A drone's satellite antenna and compass stand on a thin rod above its hub. This part holds the rod upright and keeps the compass pointing forward.

- Stands on a 3 mm plate, screwed from below; two 3.4 mm holes lie 3.8 mm each side of its axis, in a line across the aircraft.
- Rod: 5 mm across, with a flat facing forward. Its lower end sits 26 mm above the plate.
- A removable cover surrounds the part through a 16 mm hole. The cover's skin reaches 32 mm above the plate, and the rod must come out with the cover in place.
- Load: a knock of 10 N at the antenna, 114 mm above the plate.
- Outdoors, wet. 200 a year.

The cover's hole allows 16 mm, so I turn the foot from 14 mm bar, which leaves 1 mm all round. It is 6061, left bare.

It is 38 mm tall, so its top stands 6 mm clear of the cover. An M3 set screw enters from the front at 33.5 mm, above the skin, and presses on the rod's flat. One key then frees the rod, and the flat restores its heading.

The rod's socket is 5.1 mm wide and 12 mm deep. Below it the foot stays solid, apart from two M3 threads 8 mm deep in its underside. Two screws, not one in the middle, keep the foot from turning. A 10 N knock makes 1.14 N m. Tipping over the foot's edge, 6.5 mm from the screws' line, it pulls them with about 175 N together, which M3 carries easily.

The top edge has a 2.5 mm chamfer.

The part in build123d (millimetres):

```python
"""Mast foot."""

from build123d import *

PITCH = {3: 0.5, 4: 0.7, 5: 0.8, 6: 1, 10: 1.5}
LEAD_IN = 0.5
GLUE_GAP = 0.1
MAST_FOOT_D = 14
MAST_FOOT_H = 38
MAST_D = 5
MAST_SOCKET = 12
MAST_SCREWS, MAST_TAP = [(-3.8, 0), (3.8, 0)], 8  # two screws clock the foot
MAST_LOCK_Z = MAST_FOOT_H - 4.5


def outline(points, plane=Plane.XZ):
    """A closed sketch through the points."""
    with BuildSketch(plane) as sketch:
        with BuildLine():
            Polyline(*points, close=True)
        make_face()
    return sketch.sketch


def discs(points, d, plane=Plane.XY):
    with BuildSketch(plane) as sketch:
        with Locations(*points):
            Circle(d / 2)
    return sketch.sketch


MAST_FOOT_OUTSIDE = [(MAST_FOOT_D / 2 - LEAD_IN, 0), (MAST_FOOT_D / 2, LEAD_IN), (MAST_FOOT_D / 2, MAST_FOOT_H - 2.5), (MAST_FOOT_D / 2 - 2.5, MAST_FOOT_H)]

with BuildPart() as foot:
    revolve(outline([(0, 0), *MAST_FOOT_OUTSIDE, (0, MAST_FOOT_H)]), Axis.Z)
    with Locations((0, 0, MAST_FOOT_H)):
        Hole((MAST_D + GLUE_GAP) / 2, MAST_SOCKET)
    with Locations(*[Pos(*p) * Rot(180, 0, 0) for p in MAST_SCREWS]):
        CounterBoreHole((3 - PITCH[3]) / 2, 3 / 2, MAST_TAP, MAST_TAP + 2)
    extrude(discs([(0, MAST_LOCK_Z)], 3, Plane.XZ), amount=MAST_FOOT_D, mode=Mode.SUBTRACT)

result = foot.part
```
